- Two of these carry the rings of a finger guard in front of a fan; 12,000 a year.
- Datum: the fan frame's front face, on the fan's axis.
- Fixing: M4 screws at 81 mm to left and right, each with a 2 mm spacer on the frame and a 12 mm washer and nut in front.
- Rings: 1.8 mm steel wire, mean diameters 17 to 136 mm in steps of 17, and one of 152 mm. Every ring needs support at four points, 90° apart.
- Motor screw heads stand 2 mm proud of the datum at a radius of 34 mm, right behind a ring.
- Up and down, stay within 80 mm of the axis.
- Hands may press on it; indoor air with oil mist.

Four points on each ring from two equal pieces means that each spoke has two arms at right angles. I bend it as an L from the rings' own 1.8 mm low-carbon steel wire, so that one wire size serves the guard and the crossings resistance-weld evenly. It is plated after welding.

The corner is rounded to 7 mm. The two spokes can then lie in one plane, back to back, with 4 mm between them at the centre.

One arm ends in an eye of 4.4 mm inside diameter for the M4 screw, closed enough at 275° for the washer to hold. The other ends 77.5 mm from the axis, just past the largest ring.

Both arms step forward by 3 mm between the two outermost rings. The inner rings, welded behind the spokes, then clear the motor's screw heads by about 1 mm; without the step they would hit them. Stiffness under a pressing hand is to be tested.

The part in FreeCAD (millimetres):

```python
"""Guard spoke. The origin is on the fan's axis, 2.9 mm in front of the frame's face: the wire's centre at the eye. Y is up, Z forward."""

from math import acos, cos, degrees, radians, sin, sqrt, tan

import FreeCAD as App
import Part
from FreeCAD import Vector

FAN_HOLES = 162
WIRE_D = 1.8
SPOKE_TIP, SPOKE_R, WIRE_BEND_R = 77.5, 7, 2
CRANK_AT, CRANK_L, CRANK_H = 73.5, 4, 3
EYE_R = 3.1
EYE_WRAP = 275


def bend(before, corner, after, radius):
    """Start, middle and end of the arc that rounds a corner of the wire."""
    u, v = (before - corner).normalize(), (after - corner).normalize()
    half = u.getAngle(v) / 2
    reach = radius / tan(half)
    middle = corner + (u + v).normalize() * (radius / sin(half) - radius)
    return corner + u * reach, middle, corner + v * reach


def on_arc(x, y, radius, angle):
    """Point at an angle in degrees on a circle in the XY plane."""
    return Vector(x + radius * cos(radians(angle)), y + radius * sin(radians(angle)), 0)


def spoke_path():
    """From the top of the guard in to the middle, out to the left, and round the eye."""
    neck = FAN_HOLES / 2 - sqrt((WIRE_BEND_R + EYE_R) ** 2 - WIRE_BEND_R**2)
    crank = [(CRANK_AT, 0), (CRANK_AT - CRANK_L, CRANK_H)]
    points = [
        Vector(0, SPOKE_TIP, 0),
        *[Vector(0, r, z) for r, z in crank],
        Vector(0, 0, CRANK_H),
        *[Vector(-r, 0, z) for r, z in crank[::-1]],
        Vector(-neck, 0, 0),
    ]
    radii = [WIRE_BEND_R, WIRE_BEND_R, SPOKE_R, WIRE_BEND_R, WIRE_BEND_R]

    edges = []
    at = points[0]
    for before, corner, after, radius in zip(points, points[1:], points[2:], radii):
        start, middle, end = bend(before, corner, after, radius)
        edges += [Part.LineSegment(at, start).toShape(), Part.Arc(start, middle, end).toShape()]
        at = end
    edges.append(Part.LineSegment(at, points[-1]).toShape())

    turn = degrees(acos(WIRE_BEND_R / (WIRE_BEND_R + EYE_R)))
    turn_end = on_arc(-neck, -WIRE_BEND_R, WIRE_BEND_R, 90 + turn)
    edges.append(
        Part.Arc(
            points[-1], on_arc(-neck, -WIRE_BEND_R, WIRE_BEND_R, 90 + turn / 2), turn_end
        ).toShape()
    )
    edges.append(
        Part.Arc(
            turn_end,
            on_arc(-FAN_HOLES / 2, 0, EYE_R, turn - 90 - EYE_WRAP / 2),
            on_arc(-FAN_HOLES / 2, 0, EYE_R, turn - 90 - EYE_WRAP),
        ).toShape()
    )
    return Part.Wire(edges)


section = Part.Wire([Part.Circle(Vector(0, SPOKE_TIP, 0), Vector(0, -1, 0), WIRE_D / 2).toShape()])
spoke = spoke_path().makePipeShell([section], True, False)

result = spoke
Part.show(result)
```
